This cover tops a cleaning robot and forms a drained well under its lid; 2,000 a year. Datum: centre line (front negative) and floor.

It stands on M5 pillars, tops at 683, at (±150,−146), (±80,199). Outside, its lower edge at 682, from y −277 to 252 and 506 wide, laps over the tops of bands that are 496 wide and end at 686; they screw up to it at (±235,−90), (±235,112), (±140,231), height 679.

The lid is 406 wide, y −176 to 212, top at 728, underside at 709, where it shuts on a ledge at the back, and opens 75° about y −176, height 721. Hinge screws: (±50,−165), (±50,−140), height 697, round a 34 mm cable hole at (0,−148). Struts, 20 N: (±169,−130), (±169,−114), height 686.

A tank mouth, radius 100 about (±58,48), opens at 686, with M4 screws at (±58,−69), (±58,165), (±175,48). Further openings: 32 mm at (±168,152), height 692; drain hose 12 mm at (−112,196); switch stem 6 mm at (−138,−160); dock sensor 60 x 12 at (0,237.5), height 700.

Skin, well and all seats come in one moulding, so there are no joints for spilt water to find. It is ABS with a 3 mm wall, drawn upward and painted.

The well's floor is at 686, the lowest level. Pads lift the hinge by 11 mm and the filler openings by 6, and a 3 mm lip rings the cable hole, so a spill reaches the drain's spigot before these openings. The switch's stem and the screws of the pillars, struts and tank pass through the floor itself and need sealing. A low land, 1.5 mm high, keeps a shallower spill from the front of the tank mouth; at the sides and back the floor runs level to the mouth's edge, and only the tank's own seal keeps water out.

The well's front wall leans out toward the top, to make room for the lid's edge as it swings up. Under the strut feet, ribs 15 mm deep carry the pull toward the well's side wall.

The tank's screws pass through 5.5 mm holes, because a moulding of this size shrinks unevenly. At the back a scoop gives the dock sensor a free view.

CAD program (FreeCAD, mm):

```python
"""Top rim."""

import math
import FreeCAD as App
import Part
from FreeCAD import Vector


class Plan:
    def __init__(self, half, front, rear, r_front, r_rear):
        self.half = half
        self.front = front
        self.rear = rear
        self.r_front = r_front
        self.r_rear = r_rear


SIDES = (1, -1)  # left, right
UP = Vector(0, 0, 1)
DOWN = Vector(0, 0, -1)
WALL = 3
DRAFT = 0.6
END_R, SIDE_R = 1600, 6000  # crown of nose and back, and of the flanks
RIM_Z = 682
EAVES_Z = 695
TOP_Z = 728
RIM = Plan(253, -277, 252, 132, 88)
WELL = Plan(205, -182, 214, 66, 66)
LEDGE = 10
SCOOP_Z = 700
SCOOP_HALF = (54, 96)
SCOOP_Y = 228
BEACON_Y = 237.5
BEACON_HOLE = (60.4, 12.4)  # under the dock sensor's flange
BOSS_D = 7.5
PILOT_D = 2.8
M4_FREE = 4.5
M5_FREE = 5.5
BAND_SCREWS, REAR_BAND_SCREWS, BAND_TAB_Z = ((235, -90), (235, 112)), ((140, 231),), 676
PILLARS = ((150, -146), (80, 199))
FLOOR_Z = 686
HINGE_PAD_Z = 697
PORT_PAD_Z = 692
LID_Z = 709
OVAL_HALF, OVAL_Y, COLLAR_R, MOUTH_R, COLLAR_SCREW_R = 58, 48, 128, 100, 117
LAND = (12, 1.5)
PORT_XY = (168, 152)
PORT_HOLE = 32
WELL_DRAIN_XY = (-112, 196)
WELL_HOSE_D = 12
SPIGOT_L = 20
CABLE_HOLE = 34
CABLE_LIP = (38, 3)
LID_SWEEP = 7
HINGE_BASE_SCREWS = ((50, -165), (50, -140))
STRUT_FOOT_Y = -122
STRUT_SCREW = (169, 8)
STRUT_RIB = (1.4, 3, 16)  # thickness, offset from its boss, height, the top 1 mm of it in the floor
STOP_Y = -148
LID_SWITCH_XY = (-138, -160)
LID_SWITCH_STEM = 6


def both(points):
    """The points and their mirror images in x."""
    return [(side * p[0], *p[1:]) for p in points for side in SIDES]


def peg(at, way, d, length, end_d=None):
    """A cylinder from a point along way, or a cone if end_d is given."""
    if end_d is None:
        return Part.makeCylinder(d / 2, length, Vector(*at), way)
    return Part.makeCone(d / 2, end_d / 2, length, Vector(*at), way)


def drafted(length, angle=DRAFT):
    return length * math.tan(math.radians(angle))


def drill(part, points, way, d, depth):
    return part.cut([peg(p, way, d, depth) for p in points])


def slot(centre, half, r):
    """A level slot, with the centres of its ends at half to each side."""
    a = centre + Vector(-half, -r, 0)
    b = centre + Vector(half, -r, 0)
    c = centre + Vector(half, r, 0)
    d = centre + Vector(-half, r, 0)
    return Part.Wire([
        Part.LineSegment(a, b).toShape(),
        Part.Arc(b, centre + Vector(half + r, 0, 0), c).toShape(),
        Part.LineSegment(c, d).toShape(),
        Part.Arc(d, centre + Vector(-half - r, 0, 0), a).toShape(),
    ])


def rounded_rectangle(centre, width, height, r):
    """A level rectangle with round corners."""
    x, y = width / 2, height / 2
    k = r * (1 - math.sqrt(0.5))

    def line(*points):
        return Part.LineSegment(*[centre + Vector(u, v, 0) for u, v in points]).toShape()

    def arc(*points):
        return Part.Arc(*[centre + Vector(u, v, 0) for u, v in points]).toShape()

    return Part.Wire([
        line((r - x, -y), (x - r, -y)),
        arc((x - r, -y), (x - k, k - y), (x, r - y)),
        line((x, r - y), (x, y - r)),
        arc((x, y - r), (x - k, y - k), (x - r, y)),
        line((x - r, y), (r - x, y)),
        arc((r - x, y), (k - x, y - k), (-x, y - r)),
        line((-x, y - r), (-x, r - y)),
        arc((-x, r - y), (k - x, k - y), (r - x, -y)),
    ])


def ruled(*wires):
    return Part.makeLoft(list(wires), True, True)


def pad(at, way, width, height, radius, length, angle=DRAFT):
    """A rounded rectangle at a point, drawn out up or down along way and growing by its draft."""
    wires = []
    for run in (0, length):
        grow = drafted(run, angle)
        centre = Vector(*at) + way * run
        if 2 * radius >= height:
            wires.append(slot(centre, (width - height) / 2, height / 2 + grow))
        else:
            wires.append(rounded_rectangle(centre, width + 2 * grow, height + 2 * grow, radius + grow))
    return ruled(*wires)


def screw_bosses(part, tips, way, skin, d=BOSS_D, pilot=PILOT_D):
    """Cored bosses from their tips along way to the wall; skin is the piece's form at half its wall."""
    reach = 45
    for tip in tips:
        point = Part.Vertex(Vector(*tip))
        pieces = peg(tip, way, d, reach, d + 2 * drafted(reach)).common(skin).Solids
        boss = min(pieces, key=lambda s: s.distToShape(point)[0])
        depth = peg(tip, way, 0.5, reach).common(boss).Volume / (math.pi * 0.25**2) - 1
        part = part.fuse(boss)
        part = part.cut(peg(tip, way, pilot + 0.1, depth, pilot + 0.1 - 2 * drafted(depth)))
    return part


def arcs(plan):
    """Nose, front corner, flank, rear corner and back of the left half: (centre, radius, first angle, last angle)."""
    nose = Vector(0, plan.front + END_R, 0)
    flank = Vector(plan.half - SIDE_R, 0, 0)
    back = Vector(0, plan.rear - END_R, 0)
    corners = []
    for end, way, r in ((nose, -1, plan.r_front), (back, 1, plan.r_rear)):
        x = plan.half - r
        for _ in range(8):
            y = end.y + way * math.sqrt((END_R - r) ** 2 - x**2)
            x = flank.x + math.sqrt((SIDE_R - r) ** 2 - y**2)
        corners.append(Vector(x, y, 0))
    fore, aft = corners
    turns = [-math.pi / 2, *(math.atan2(v.y, v.x) for v in (fore - nose, fore - flank, aft - flank, aft - back)), math.pi / 2]
    circles = ((nose, END_R), (fore, plan.r_front), (flank, SIDE_R), (aft, plan.r_rear), (back, END_R))
    return [(*circle, *turns[k:k + 2]) for k, circle in enumerate(circles)]


def spot(plan, station, inset, z):
    """A point of a plan. Stations count its arcs from the middle of the nose: 0 to 5 on the left, 0 to -5 on the right."""
    k = min(int(abs(station)), 4)
    centre, r, first, last = arcs(plan)[k]
    turn = first + (last - first) * (abs(station) - k)
    return Vector(math.copysign(1, station) * (centre.x + (r - inset) * math.cos(turn)), centre.y + (r - inset) * math.sin(turn), z)


def stations(first, last, count):
    return [s - 10 if s > 5 else s for s in (first + (last - first) * k / (count - 1) for k in range(count))]


SPANS = ((-1, 1), (1, 2), (2, 3), (3, 4), (4, 6), (-4, -3), (-3, -2), (-2, -1))


def outline(plan, inset, z):
    return Part.Wire([Part.Arc(*[spot(plan, s, inset, z) for s in stations(*span, 3)]).toShape() for span in SPANS])


def oval(r, z):
    return slot(Vector(0, OVAL_Y, z), OVAL_HALF, r)


def oval_block(r0, z0, r1, z1):
    return ruled(oval(r0, z0), oval(r1, z1))


COLLAR_SCREWS = both([(OVAL_HALF, OVAL_Y - COLLAR_SCREW_R), (OVAL_HALF, OVAL_Y + COLLAR_SCREW_R), (OVAL_HALF + COLLAR_SCREW_R, OVAL_Y)])


def strut_screws(y):
    return both([(STRUT_SCREW[0], y + k * STRUT_SCREW[1]) for k in SIDES])


def lifted(points, z):
    return [(x, y, z) for x, y in points]


def well_pads(inset):
    """Under the hinge, under the two ports, and the ledge that the lid shuts on."""
    x, y = PORT_XY
    ports = []
    for side in SIDES:
        port = pad((0, 0, PORT_PAD_Z - inset), DOWN, 110 - 2 * inset, 42 - 2 * inset, 21, 20, 4)
        port = port.rotated(Vector(0, 0, 0), UP, side * 45)
        ports.append(port.translated(Vector(side * (x + 24), y + 24, 0)))
    return [
        pad((0, -162, HINGE_PAD_Z - inset), DOWN, 124 - 2 * inset, 84 - 2 * inset, 7 - inset, 30, 4),
        pad((0, 218, LID_Z - inset), DOWN, 104 - 2 * inset, 46 - 2 * inset, 10 - inset, 40, 4),
        *ports,
    ]


def rim_form(inset):
    low = RIM_Z - 8 * bool(inset)
    outside = ruled(outline(RIM, inset, low), outline(RIM, inset + 0.4, EAVES_Z - inset / 2), outline(WELL, inset / 2 - LEDGE, TOP_Z - inset))
    well_top = Plan(WELL.half, WELL.front - LID_SWEEP, WELL.rear, WELL.r_front, WELL.r_rear)
    well = ruled(outline(WELL, 1 - inset, FLOOR_Z - inset), outline(well_top, -inset, TOP_Z + 1)).cut(well_pads(inset))
    wires = []
    for half, y, z in ((SCOOP_HALF[0] - 14, SCOOP_Y, SCOOP_Z - inset), (SCOOP_HALF[1], SCOOP_Y - 5, TOP_Z + 1)):
        points = [
            Vector(-half - inset, y - inset, z),
            Vector(half + inset, y - inset, z),
            Vector(half + inset + 14, RIM.rear + 10, z),
            Vector(-half - inset - 14, RIM.rear + 10, z),
        ]
        wires.append(Part.makePolygon(points + points[:1]))
    scoop = ruled(*wires)
    return outside.cut([well, scoop])


under = FLOOR_Z - WALL
part = rim_form(0)
part = part.cut([rim_form(WALL), oval_block(MOUTH_R + 0.6, under - 2, MOUTH_R + 0.6, FLOOR_Z + 2)])

width, high = LAND
land = oval_block(COLLAR_R + 3, FLOOR_Z - 0.5, COLLAR_R - 5, FLOOR_Z + high).translated(Vector(0, -width - 5, 0))
part = part.fuse(land.cut(oval_block(COLLAR_R + 0.5, under, COLLAR_R + 0.6, FLOOR_Z + 2 * high)))

part = screw_bosses(part, lifted(both([*BAND_SCREWS, *REAR_BAND_SCREWS]), BAND_TAB_Z + WALL), UP, rim_form(WALL / 2))
for points, z in ((both(HINGE_BASE_SCREWS), HINGE_PAD_Z), (strut_screws(STRUT_FOOT_Y), FLOOR_Z)):
    part = part.fuse([peg((x, y, z - 1), DOWN, BOSS_D + 0.2, 9, BOSS_D) for x, y in points])
    part = drill(part, lifted(points, z), DOWN, PILOT_D, 11)

t, offset, depth = STRUT_RIB
part = part.fuse([pad((x + math.copysign(12, x), y - offset, FLOOR_Z - depth - 2), UP, 36, t, 0.3, depth) for x, y in strut_screws(STRUT_FOOT_Y)])  # carry the struts' pull to the well's wall

part = drill(part, lifted(both(PILLARS), FLOOR_Z), DOWN, M5_FREE, WALL)
part = drill(part, [(*LID_SWITCH_XY, FLOOR_Z)], DOWN, LID_SWITCH_STEM, WALL)
part = drill(part, lifted(COLLAR_SCREWS, FLOOR_Z), DOWN, M4_FREE + 1, WALL)
part = drill(part, lifted(both([PORT_XY]), PORT_PAD_Z), DOWN, PORT_HOLE, WALL)

part = part.fuse([
    peg((0, STOP_Y, HINGE_PAD_Z), UP, *CABLE_LIP),
    peg((*WELL_DRAIN_XY, under), DOWN, WELL_HOSE_D + 0.6, SPIGOT_L, WELL_HOSE_D + 0.1),
])
part = part.cut([
    peg((0, STOP_Y, HINGE_PAD_Z - WALL), UP, CABLE_HOLE, WALL + CABLE_LIP[1], CABLE_HOLE + 0.2),
    peg((*WELL_DRAIN_XY, FLOOR_Z), DOWN, WELL_HOSE_D - 4, WALL + SPIGOT_L, WELL_HOSE_D - 3.5),
])
part = part.cut(pad((0, BEACON_Y, SCOOP_Z + 1), DOWN, *BEACON_HOLE, 2, WALL + 2, 0))

result = part.removeSplitter()
Part.show(result)
```
